A toy's arm swings by hand on a hollow peg that runs through the body wall. This part goes on from inside, keeps the arm from pulling out and turns with it. Datum: the peg's inner end, distances outward along its axis.

- Peg: 14.4 mm across, with a through-hole 8 mm square at its outer end, corners 2.6, widening inward by 0.6 degrees a side. Its last 2 mm is reduced to 12 mm for a friction ring that needs a side wall.
- Body: 14.7 mm bore; inner face 0.2 outward of the datum.
- Arm: a boss with a hole for a 2.3 mm screw faces inward, 13.3 from the datum.
- Swing: 30 degrees each way, with about 0.03 N m of friction, thousands of times. The fastening must not work loose.
- Pull: 30 N outward.
- Supply: 200,000 a year.

A screw alone would be turned a little by every swing until it came loose, so the cap is keyed to the peg. A 7.8 mm square stem fills the peg's hole and makes cap, screw and arm turn as one.

The stem ends 0.2 mm short of the arm's boss. The screw therefore pulls the disc hard against the peg, not the stem against the boss. Its head sits on a 1.5 mm floor deep in the stem, so a 10 mm screw reaches the arm.

The 19 mm disc overlaps the 14.7 mm bore by 2.15 mm all round and is 2 mm thick; 30 N bends it to about 6 MPa where it meets the stem. It also forms the missing side wall for the ring.

Moulded acetal slides well on the body wall.

The part in FreeCAD (millimetres):

```python
"""Shoulder cap. z points outward along the peg's axis; the datum, the peg's inner end, lies at z = -11.5."""

import math
import FreeCAD as App
import Part
from FreeCAD import Vector

COVER_WALL = 2
THIN = 1.5
DRAFT = 0.6
CLEAR_D = 2.6
WELL_D = 5.2  # takes a screw's head or a boss
ARM_SEAM = 1.8
PEG_L = 11.5
PEG_KEY = (8, 2.6)
CAP_D = 19
X = Vector(1, 0, 0)
Z = Vector(0, 0, 1)


def tan(degrees):
    return math.tan(math.radians(degrees))


def post(at, way, d, length, draft=DRAFT):
    """A round boss or core pin: d across at its free end, growing with the draft toward its root."""
    return Part.makeCone(d / 2, d / 2 + length * tan(draft), length, at, way)


def rounded(z, wide, high, corner):
    """A rectangle with round corners, as an outline at that height."""
    x, y = wide / 2 - corner, high / 2 - corner
    arcs = []
    for cx, cy, start in ((x, y, 0), (-x, y, 90), (-x, -y, 180), (x, -y, 270)):
        angles = [math.radians(start + turn) for turn in (0, 45, 90)]
        arcs.append([Vector(cx + corner * math.cos(a), cy + corner * math.sin(a), z) for a in angles])
    edges = []
    for i, arc in enumerate(arcs):
        edges.append(Part.Arc(*arc).toShape())
        edges.append(Part.LineSegment(arc[2], arcs[(i + 1) % 4][0]).toShape())
    return Part.Wire(edges)


def pocket(placement, wide, high, corner, length, draft=DRAFT):
    """A round-cornered block that grows with the draft along the placement's z axis."""
    grow = length * tan(draft)
    outlines = [rounded(0, wide, high, corner), rounded(length, wide + 2 * grow, high + 2 * grow, corner + grow)]
    block = Part.makeLoft(outlines, True, True)
    return block.transformed(placement.toMatrix())


def peg_key(inset, top):
    """The round-cornered square in the peg, from that height to the peg's end."""
    across, corner = PEG_KEY
    down = App.Placement(Vector(0, 0, top), App.Rotation(X, 180))
    return pocket(down, across - 2 * inset, across - 2 * inset, corner - inset, top + PEG_L)


CAP_TOP = ARM_SEAM - 0.2  # ends short of the arm's boss, so that the screw clamps the peg

cap = Part.makeCylinder(CAP_D / 2, COVER_WALL, Vector(0, 0, -PEG_L - COVER_WALL))
cap = cap.fuse(peg_key(0.1, CAP_TOP)).removeSplitter()  # turns it with the arm, so that the screw stays tight
cap = cap.cut(post(Vector(0, 0, CAP_TOP - THIN), -Z, WELL_D - 0.2, PEG_L + 3))
cap = cap.cut(Part.makeCylinder(CLEAR_D / 2 - 0.1, PEG_L + COVER_WALL + CAP_TOP + 2, Vector(0, 0, -PEG_L - COVER_WALL - 1)))

result = cap
Part.show(result)
```
